This base carries a 3.5-inch disk drive's works, keeps dust out and screws into the computer. (x,y,z) from the plan's centre and the bay floor; connector end y 73.4.

1. Outside: 101.6 wide, 147 long at most.
2. 6-32 holes: both sides, y 44.9 and −56.7, z 6.35; below, x ±47.625, y 32.12 and −12.33.
3. Motor, 30 across: (0,−22.6,8), M2 at (±16.5,−13.1,8) (0,−41.6,8). Disks, 95 across: z 12.2 to 21.5.
4. Arm pivot, 5 mm spigot: (14.5,33,8); its M2 screw comes from below, head at (14.5,33,4.5), under an 8 mm foil seal. Stop pin's foot, 2.5 across, 1.5 long: (11.6,53.8,8).
5. M2 seats: lower yoke (6.5,51.2,8) (43,25.3,8); arm stop (37.1,22.3,8); air plates (38.9,11.2,14) (35.1,−60.3,14) (−41.7,−52.9,14); ramp (−39.2,15.5,18); bracket (−5.3,57.5,9.35) (−27.6,45.3,9.35); latch (34.3,58.4,14.1).
6. M2.5 seats: upper yoke (41.5,51,20.5); cover (±45.2,±68,23.5) (±47.2,5.6,23.2).
7. Connector, 10.8 × 4.2, through the floor: (−16.7,51.5).
8. Circuit board below: M2 at (−40,61.8,2.3) (±40,6.5,2.3) (−5,−4.3,2.3); plug (1.5,64.2,3.3) (39.8,64.2,3.3).
9. 2,000,000 a year.
10. Filters: breather, 10 × 26, stuck over a 1 mm vent through the floor (32,−22.6,7); air filter, 19 × 1.6, upright in a slot turned −41° (−30.6,−62.9,13.3).

Seats at many heights, a round well and a closed floor call for one casting, and two million a year pay for its die. I take aluminium A380, coat the casting black, then mill the seats and tap the holes, so that fits and threads stay bare.

The floor is 2.5 mm thick. The well is 97 mm across at the rim and narrows with 2° of draft, which leaves about 0.6 mm round the lowest disk. The outside has 1.2° of draft.

The upper seats are pads and posts, cast with stock for milling. Bosses under the floor give the screws depth without opening the sealed side: nearly 1.5 mm of metal remains below the lower yoke's and motor's threads. Heavy corners are cored from below, so that walls stay even. Two reliefs, 0.7 deep, give the board's chips more room and leave 1.8 mm of floor.

The side and bottom holes get solid feet, as floor and walls are too thin for 4 mm of thread.

CAD program (build123d, mm):

```python
"""Base."""

from math import asin, cos, degrees, radians, sin
from build123d import *

BOARD_Z, BOARD_T = 1.1, 1.2
BOARD_TOP = BOARD_Z + BOARD_T
BOSS_Z, UNDER, FLOOR, GASKET_SEAT, SEAT = 2.8, 4.5, 7, 7.2, 8
POCKET, DAMPER_SEAT, LEDGE, RAMP_SEAT, SHELF, RIM = 13.3, 14, 17.5, 18, 21, 23.5
SPINDLE = Vector(0, -22.6)
MOTOR_BORE = 30
MOTOR_FLANGE_D = 43
MOTOR_SCREW_R = 19
DAMPER_SCREW_R = 51.5
DAMPER_ANGLES = (41, -47, 216)
SEPARATOR_BOSS_D = 6
PIVOT, PARKED, SWING = Vector(14.5, 33), 13, 41
HUB_R = 8
FORK_SPLAY = 13
STOP_D = 5.5
OUTER_STOP_AT = 22.6
INNER_STOP_AT = 18
STOP_HOLE = (2.6, 1.9)
SPIGOT_D = 5
SPIGOT_L = 1.5
SEAL_D = 8
SEAL_WELL = 5.4
SEAL_Z = 3.5
LATCH_R = 32.2
LATCH_ANGLE = 52
LATCH_Z = 14.1
LATCH_HUB = (4.3, 3.8)
LATCH_RIB = (2, -5.3, 2)
RAMP_ANGLE = 198
RAMP_SCREW_R = 56.5
RAMP_TAB_W = 5
RAMP_STEP_R = RAMP_SCREW_R + RAMP_TAB_W / 2 + 0.05  # a step in the base squares the tab
UPPER_Z = 20.5
YOKE_POST = (41.5, 51)
YOKE_SCREWS = [(6.5, 51.2), (43, 25.3)]
HEADER = Vector(-16.7, 51.5)
HEADER_FLANGE = (17.6, 11.2, 1)
WINDOW = (11.5, 5)
GASKET_SQUEEZED = 1
GASKET_CORNER = 3.5
HEADER_TOP, FLEX_T = GASKET_SEAT + GASKET_SQUEEZED + HEADER_FLANGE[2], 0.15
BRACKET_Z = HEADER_TOP + FLEX_T
BRACKET_SCREWS = [(-5.3, 57.5), (-27.6, 45.3)]
WIDTH, LENGTH, CORNER_R, WALL, DRAFT_OUT, DRAFT_IN, ROOT_R, WELL_R = 101.6, 146.8, 2.5, 2.5, 1.2, 2, 0.8, 48.5
X, Y = WIDTH / 2, LENGTH / 2
DECK = [(-X, -55.3, 2), (-33.3, -Y, 2), (38.1, -Y, 1), (38.1, -64.5, 3), (X, -52.5, 2), (X, 55.3, 3), (40.7, 66.1, 3), (-40.7, 66.1, 3), (-X, 55.3, 3)]
SHELVES = [(-48.3, -70.9, 1), (48.3, -70.9, 1), (48.3, 66, 1), (42, Y, 1), (-42, Y, 1), (-48.3, 66, 1)]
BAY = [(-47.8, 21.3, 1.5), (-37.9, 17.8, 2), (-36.3, 9, 2), (0, 0, 2), (33, 15.6, 2), (48, 15.6, 1.5), (48, 54, 2), (38, 63.5, 2), (-37.8, 63.5, 2), (-47.8, 53, 2)]
TAB_POCKETS = [[(48, 22, 2), (30, 22, 2), (28, 10, 2), (37, 0.5, 2), (41.8, 7.7, 2), (48, 12.2, 2)],
               [(36, -48, 2), (21, -60, 2), (26.5, -66.3, 1.5), (31.5, -62.8, 2), (35.3, -65.5, 2), (43.3, -56.5, 2)],
               [(-47.8, -24, 2), (-47.8, -54.6, 2), (-33.3, -69.5, 4), (-27.5, -67.3, 3), (-24, -58, 2), (-38, -24, 2)]]
RAMP_POCKET = [(-47.8, 26, 2), (-47.8, 16, 5), (-42.5, 10.8, 4), (-30, 8.4, 2), (-30, 26, 2)]
FILTER_AT = Vector(-30.6, -62.9)
FILTER_ANGLE = -41
FILTER_SLOT = (21.5, 2.6)
NOTCHES, NOTCH_DEEP = [(27.5, -Y, 4, 8, RIM), (-30, 72, 8, 9, SHELF), (7, 72, 7, 9, SHELF), (26, 72, 13, 9, SHELF)], 2
COVER_X, COVER_Y, SIDE_PAD, POST_R, POST_TIP_R, SPOT_D, SPOT_DEEP = 45.2, 68, (47.2, 5.6), 3, 1.9, 4.2, 0.3
COVER_PIN, COVER_PIN_D, COVER_PIN_TOP = (0, 69.3), 4, 24.5
VENT = (32, -22.6)
VENT_D = 1
UNC_D, UNC_PITCH, UNC_DEEP, SIDE_Z, BOTTOM_X, FOOT = 3.505, 0.794, 4, 6.35, 47.625, 6.8
SIDE_Y, BOTTOM_Y, RAIL_Y = (Y - 28.5, Y - 130.1), (Y - 41.28, Y - 85.73), (-61, 70)
SATA_X = 20.68
SATA_W = 42.73
SATA_DEPTH = 6.8
SATA_TOP = 6.5
EAR_W = 4.4
EAR_T = 1
EAR_SCREW_Y = 64.2
EAR_LOCK_Y = 60.2
EAR_SCREWS, EAR_LOCKS = ([(SATA_X + i * (SATA_W - EAR_W) / 2, y) for i in (-1, 1)] for y in (EAR_SCREW_Y, EAR_LOCK_Y))
CORES = [([(-48.3, -61.5, 1), (-48.3, -71, 1), (-18, -71, 1), (-37, -57.5, 2), (-42, -61.5, 1)], 10.8),
         ([(-48.3, -61.5, 1), (-48.3, -71, 1), (-38, -71, 1)], 15.5),
         ([(48.3, -38.5, 1), (41.3, -52.3, 1), (48.3, -52.3, 1)], 15.5),
         ([(48.3, -61.5, 1), (40, -61.5, 1), (36.5, -64.3, 1), (29, -64.3, 2), (15, -71, 1), (48.3, -71, 1)], 10.8),
         ([(48.3, -61.5, 1), (42.5, -61.5, 1), (36, -71, 1), (48.3, -71, 1)], 15.5),
         ([(-48.3, -6, 1), (-43.8, 4, 2), (-42.5, 16.5, 1), (-48.3, 18.5, 1)], 14.5),
         ([(48.3, -6, 1), (48.3, 13.3, 1), (43, 13.3, 1), (43.8, 4, 2)], 10.8),
         ([(-48.3, 57.5, 1), (-39.5, 66.5, 2), (42.5, 66.5, 2), (48.3, 59.5, 1), (48.3, 71, 1), (-48.3, 71, 1)], 15.5)]
RELIEF_TOP = UNDER + 0.7
RELIEFS = [[(-30.5, 8.5, 1.5), (29.5, 8.5, 1.5), (29.5, 27.5, 1.5), (7, 27.5, 1.5), (7, 35, 1.5), (-30.5, 35, 1.5)],
           [(11.5, 42, 1.5), (37, 42, 1.5), (37, 58.5, 1.5), (14, 58.5, 1.5), (14, 50.5, 1), (11.5, 50.5, 1)]]
BOARD_SCREWS, BOSS_D = [(-40, 61.8), (-40, 6.5), (40, 6.5), (-5, -4.3)], 5
M2_PITCH = 0.4
M25_PITCH = 0.45
M2_HOLE = 2.2


def polar(radius, angle):
    return Vector(radius * cos(radians(angle)), radius * sin(radians(angle)))


def at(place, z=0, turn=0):
    x, y = tuple(place)[:2]
    return Location((x, y, z), (0, 0, turn))


def flat(place):
    return tuple(place)[:2]


RAMP = at(PIVOT, 0, RAMP_ANGLE)
DAMPER_HOLES = [polar(DAMPER_SCREW_R, a) for a in DAMPER_ANGLES]
DAMPER_SCREWS = [SPINDLE + p for p in DAMPER_HOLES]
MOTOR_HOLES = [polar(MOTOR_SCREW_R, a) for a in (30, 150, 270)]
MOTOR_SCREWS = [SPINDLE + p for p in MOTOR_HOLES]
RAMP_SCREW = PIVOT + polar(RAMP_SCREW_R, RAMP_ANGLE)
COVER_SCREWS = [(i * COVER_X, j * COVER_Y) for i in (-1, 1) for j in (-1, 1)]
SIDE_PADS = [(i * SIDE_PAD[0], SIDE_PAD[1]) for i in (-1, 1)]
STOP_OFFSET = HUB_R + STOP_D / 2
OUTER_STOP = PIVOT + Vector(OUTER_STOP_AT, -STOP_OFFSET).rotate(Axis.Z, PARKED - FORK_SPLAY)
INNER_STOP = PIVOT + Vector(INNER_STOP_AT, STOP_OFFSET).rotate(Axis.Z, PARKED + SWING + FORK_SPLAY)
STOPS = [OUTER_STOP, INNER_STOP]
LATCH_SCREW = PIVOT + polar(LATCH_R, LATCH_ANGLE)
LATCH = at(LATCH_SCREW, 0, LATCH_ANGLE)
PADS = [(SPINDLE, MOTOR_FLANGE_D + 1, FLOOR, SEAT), (PIVOT, 10, FLOOR, SEAT), (YOKE_POST, 6.8, FLOOR, UPPER_Z), (LATCH_SCREW, BOSS_D, FLOOR, LATCH_Z),
        *[(p, 6, FLOOR, SEAT) for p in (*YOKE_SCREWS, (27, 47))], *[(p, 4.6, FLOOR, SEAT) for p in STOPS],
        *[(p, BOSS_D, FLOOR, BRACKET_Z) for p in BRACKET_SCREWS],
        *[(p, SEPARATOR_BOSS_D, POCKET, DAMPER_SEAT) for p in DAMPER_SCREWS]]
TAPPED = [(COVER_SCREWS, RIM, 2.5, M25_PITCH, 4.5), (SIDE_PADS, RIM - SPOT_DEEP, 2.5, M25_PITCH, 4.5), ([YOKE_POST], UPPER_Z, 2.5, M25_PITCH, 5.6),
          (DAMPER_SCREWS, DAMPER_SEAT, 2, M2_PITCH, 5.4), ([RAMP_SCREW], RAMP_SEAT, 2, M2_PITCH, 5.1), (MOTOR_SCREWS, SEAT, 2, M2_PITCH, 3.6),
          ([LATCH_SCREW], LATCH_Z, 2, M2_PITCH, 4.2), ([*YOKE_SCREWS, OUTER_STOP], SEAT, 2, M2_PITCH, 3.1), (BRACKET_SCREWS, BRACKET_Z, 2, M2_PITCH, 3.8)]
BOARD_THREAD = 3.4
RUN_OUT = 1.6


def rounded(corners):
    """A face through corners (x, y, radius)."""
    with BuildSketch() as face:
        Polygon(*[c[:2] for c in corners], align=None)
        for x, y, radius in corners:
            if radius:
                fillet(face.vertices().sort_by_distance((x, y, 0))[0], radius)
    return face.sketch


def drafted(sketch, foot, top, angle, edge=0):
    """A solid that narrows from the level foot to the level top, up or down, with its far edge rounded."""
    way = (0, 0, 1 if top > foot else -1)
    with BuildPart() as body:
        extrude(Pos(Z=foot) * sketch, abs(top - foot), dir=way)
        draft(body.faces().filter_by(Plane.XY, reverse=True), Plane((0, 0, foot), z_dir=way), angle)
        if edge:
            fillet(body.faces().sort_by(Axis((0, 0, 0), way))[-1].edges(), edge)
    return body.part


def disc(place, d):
    with BuildSketch() as face:
        with Locations(flat(place)):
            Circle(d / 2)
    return face.sketch


def plate(place, length, width, radius, turn=0):
    with BuildSketch() as face:
        with Locations(at(place, 0, turn)):
            RectangleRounded(length, width, radius)
    return face.sketch


def turned(profile):
    """A solid of revolution about z from (radius, z) points."""
    with BuildPart() as body:
        with BuildSketch(Plane.XZ):
            Polygon(*profile, align=None)
        revolve(axis=Axis.Z)
    return body.part


def tapped(d, pitch, deep):
    """A blind thread, downward from the origin, with its drilled run-out."""
    core, end = (d - pitch) / 2, -deep - RUN_OUT * pitch
    return turned([(0, 0), (0, end), (core, end), (core, -deep), (d / 2, -deep), (d / 2, 0)])


def underside_cores():
    """The room that the lower die half takes above the parting."""
    plug = plate((SATA_X, Y), SATA_W + 1, 2 * SATA_DEPTH + 0.6, 1)
    pockets = CORES + [(corners, RELIEF_TOP) for corners in RELIEFS]
    return [*[drafted(rounded(corners), UNDER, top, DRAFT_IN, 0.5) for corners, top in pockets], drafted(plug, UNDER, SATA_TOP + 0.5, DRAFT_IN)]


def casting(stock=0):
    """The base as cast, with stock on the faces that are milled."""
    with BuildSketch() as teardrop:
        tip = Vector(X - CORNER_R - COVER_X, Y - CORNER_R - COVER_Y)
        lean = 90 - degrees(asin((POST_R - POST_TIP_R) / tip.length))
        add([disc((0, 0), 2 * POST_R + 0.3), disc((tip.length, 0), 2 * POST_TIP_R + 0.3)])
        a, b = polar(POST_R + 0.15, lean), polar(POST_TIP_R + 0.15, lean) + (tip.length, 0)
        Polygon((a.X, -a.Y), (b.X, -b.Y), flat(b), flat(a), align=None)
    with BuildPart() as base:
        add(drafted(plate((0, 0), WIDTH, LENGTH, CORNER_R), UNDER, LEDGE, DRAFT_OUT))
        add(drafted(rounded(SHELVES), UNDER, SHELF, DRAFT_OUT))
        add(drafted(rounded(DECK), UNDER, RIM, DRAFT_OUT))
        with Locations([at((x, y), 0, Vector(1, 0).get_signed_angle(Vector(x / COVER_X, -y / COVER_Y))) for x, y in COVER_SCREWS]):
            add(drafted(teardrop.sketch, LEDGE, RIM + stock, DRAFT_IN))
        add(drafted(disc(COVER_PIN, COVER_PIN_D + 0.2), SHELF, COVER_PIN_TOP, DRAFT_IN))
        # platter well, actuator bay, pockets and notches
        rooms = [(disc(SPINDLE, 2 * WELL_R), FLOOR, ROOT_R), (rounded(BAY), FLOOR, ROOT_R), (rounded(RAMP_POCKET), LEDGE, 0),
                 *[(rounded(corners), POCKET, 0.5) for corners in TAB_POCKETS], (plate(FILTER_AT, *FILTER_SLOT, 1, FILTER_ANGLE), POCKET, 0)]
        for sketch, bottom, edge in rooms:
            add(drafted(sketch, RIM, bottom, DRAFT_IN, edge), mode=Mode.SUBTRACT)
        for x, y, length, width, top in NOTCHES:
            add(drafted(plate((x, y), length, width, 1), top, top - NOTCH_DEEP, 5), mode=Mode.SUBTRACT)
        for place, d, foot, top in PADS:
            add(drafted(disc(place, d), foot, top + stock, DRAFT_IN))
        add(drafted(plate(HEADER, HEADER_FLANGE[0] + 0.6, HEADER_FLANGE[1] + 0.6, GASKET_CORNER), FLOOR, GASKET_SEAT + stock, DRAFT_IN))
        with Locations(RAMP):
            add(drafted(plate((RAMP_SCREW_R + 1, 0), 5.2, 3.6, 0.8), LEDGE, RAMP_SEAT + stock, DRAFT_IN))
            add(drafted(plate((RAMP_STEP_R + 3 - stock, 0), 6, RAMP_TAB_W - 0.4, 0.5), LEDGE, RAMP_SEAT + 1, DRAFT_IN))
        with Locations(LATCH):  # a rib stops the latch's tail and seats its spring
            add(drafted(plate((LATCH_RIB[0] + 2.5, LATCH_RIB[1]), 5, LATCH_RIB[2] + 0.8, 0.6), FLOOR, LATCH_Z + LATCH_HUB[1], DRAFT_IN))
        add(drafted(disc(EAR_SCREWS[0], BOSS_D), FLOOR, SEAT + 1, DRAFT_IN))  # keeps the plug's screw hole out of the sealed bay
        # underside: cored pockets, rails, feet and bosses
        add(underside_cores(), mode=Mode.SUBTRACT)
        for side in (-1, 1):
            add(drafted(plate((side * (X - WALL / 2), sum(RAIL_Y) / 2), WALL, RAIL_Y[1] - RAIL_Y[0], 1), UNDER, 0, DRAFT_IN))
            for y in (*SIDE_Y, *BOTTOM_Y):
                add(drafted(plate((side * (X - FOOT / 2), y), FOOT, FOOT, 1), UNDER, 0, DRAFT_IN))
            add(drafted(plate((side * (X - 4), SIDE_Y[0]), 6, 6, 1.5), FLOOR, SIDE_Z + 3, DRAFT_IN))
        for place in (*BOARD_SCREWS, *MOTOR_SCREWS):
            add(drafted(disc(place, BOSS_D), UNDER, BOARD_TOP, 5))
        for place in EAR_SCREWS:
            add(drafted(disc(place, EAR_W - 0.2), UNDER, BOARD_TOP + EAR_T, 5))
        for place in (*BRACKET_SCREWS, *YOKE_SCREWS, OUTER_STOP):
            add(drafted(disc(place, BOSS_D), UNDER, BOSS_Z, 5))
        add(drafted(disc(PIVOT, SEAL_D + 0.6), UNDER, SEAL_Z, 5))
        add(drafted(disc(PIVOT, SEAL_WELL), SEAL_Z, UNDER, 5), mode=Mode.SUBTRACT)
        add(drafted(disc(SPINDLE, MOTOR_BORE - 0.8), SEAT + 1, UNDER, DRAFT_IN), mode=Mode.SUBTRACT)
        add(drafted(plate(HEADER, *WINDOW, 0.8), SEAT + 0.5, UNDER, DRAFT_IN), mode=Mode.SUBTRACT)
    return base.part


with BuildPart() as base:
    add(casting())
    with Locations(at(SPINDLE, SEAT)):
        Hole(MOTOR_BORE / 2, SEAT)
    with Locations(at(PIVOT, SEAT)):
        CounterBoreHole(M2_HOLE / 2, SPIGOT_D / 2, SPIGOT_L + 0.2, SEAT)
    with Locations(at(INNER_STOP, SEAT)):
        Hole(STOP_HOLE[0] / 2, STOP_HOLE[1])
    with Locations(at(VENT, FLOOR)):
        Hole(VENT_D / 2, FLOOR)
    with Locations([at(p, RIM) for p in SIDE_PADS]):
        Hole(SPOT_D / 2, SPOT_DEEP)
    for places, z, *thread in TAPPED:
        with Locations([at(p, z) for p in places]):
            add(tapped(*thread), mode=Mode.SUBTRACT)
    with Locations([at(p, BOARD_TOP) * Rot(X=180) for p in BOARD_SCREWS], [at(p, BOARD_TOP + EAR_T) * Rot(X=180) for p in EAR_SCREWS]):
        add(tapped(2, M2_PITCH, BOARD_THREAD), mode=Mode.SUBTRACT)
    with Locations([Location((i * X, y, SIDE_Z), (0, i * 90, 0)) for i in (-1, 1) for y in SIDE_Y],
                   [Location((i * BOTTOM_X, y, 0), (180, 0, 0)) for i in (-1, 1) for y in BOTTOM_Y]):
        add(tapped(UNC_D, UNC_PITCH, UNC_DEEP), mode=Mode.SUBTRACT)

result = base.part
```
